Each spherical fuel tank has three openings, for gas, drain and outlet, and a small-bore connection must be welded into each.

- Tank: titanium grade 2, 239 mm outside radius, 2.66 mm wall, with a 10.1 mm hole square to the surface.
- Datum: the tank's outer surface at the hole.
- Outside: a 6.35 mm titanium tube or valve stub, bore about 4.5 mm, is welded on 14 mm above the datum.
- Contents: hydrazine or gas at 30 bar, which pushes on the hole with about 240 N.
- The piece must locate itself in the hole while it is welded, and must not stand inside the tank, where it would keep fuel from draining.
- Nine a year.

It is welded to titanium on both sides, so it is titanium grade 2, turned from bar in two set-ups.

A 10 mm spigot drops into the 10.1 mm hole and centres the piece. It is 2.66 mm long, the wall's own thickness, so it ends level with the inside and leaves no lip for fuel to stand behind.

Above it an 18 mm flange, 3 mm thick, rests on the sphere. Over so small a width the surface falls away by only 9² / (2 x 239) = 0.17 mm, so the flange can stay flat. The spigot's play lets the pressure in under the flange, so the weld round its rim holds the push on the whole 18 mm circle: 3 MPa x 254 mm² = 760 N. Over 57 mm of weld that is 13 N a millimetre, or 13 MPa in a throat of 1 mm, which is little for titanium grade 2.

A 10 mm neck then rises to 14 mm and keeps the tube's weld away from the thin tank wall. Its end leaves a 1.8 mm shelf round the 6.35 mm tube for the weld. The bore is 4.5 mm throughout, as in the tube.

CAD program (CadQuery, mm):

```python
"""Tank boss."""

import cadquery as cq

TANK_T = 2.66
BOSS_D = 10
BOSS_H = 14
BORE = 4.5

result = (
    cq.Workplane("XY", origin=(0, 0, -TANK_T))
    .circle(BOSS_D / 2)
    .extrude(TANK_T + BOSS_H)
    .union(cq.Workplane("XY").circle(18 / 2).extrude(3))
    .faces(">Z")
    .workplane(origin=(0, 0, BOSS_H))
    .hole(BORE)
)
```
